A 15 mm toothed belt runs on a small pinion, 16.4 mm across its tooth tips, with the belt's back at Ø19. Directly below on the same shaft is a wheel 60 mm across, and the belt leaves sideways over its upper face. Your part goes between the two: it must stop the belt from running off the pinion's lower end and keep it from rubbing on the wheel.

The shaft there is knurled, Ø8.025. Pinion and wheel are both pressed onto it and close on your part from either side, so all three turn together. Keep the stack short. The only load is the belt's light sideways tracking. 4,000 a year.

The belt's back lies at Ø19, so a Ø21 disc stands 1 mm above it all round.

It is a flat washer, laser-cut from 1 mm DC01 sheet and zinc-plated. That 1 mm is also the distance by which the belt's track is lifted off the wheel, and the stack grows by no more.

The bore is Ø8.4. It slips over the Ø8.025 knurl without scraping it, and with under 0.2 mm of play all round the disc can't move far off centre. It needs no fixing of its own, as the two pressed wheels clamp it. Turning it as a collar on the pinion would take bar of a larger diameter than the teeth, and toothed bar has none to spare.

CAD program (CadQuery, mm):

```python
"""Pinion flange."""

import math
import cadquery as cq

BELT_PITCH = 3
PITCH_LINE = 0.38
SECOND_TEETH = (18, 64)
FLANGE_THICK = 1
FLANGE_RISE = 2.3


def tip_radius(teeth):
    return teeth * BELT_PITCH / math.tau - PITCH_LINE


PINION_SEAT = 8

GUIDE_D = round(2 * (tip_radius(SECOND_TEETH[0]) + FLANGE_RISE))
bore_d = PINION_SEAT + 0.4
outer_d = GUIDE_D
high = FLANGE_THICK

result = (
    cq.Workplane("XY")
    .circle(outer_d / 2)
    .circle(bore_d / 2)
    .extrude(high)
)
```
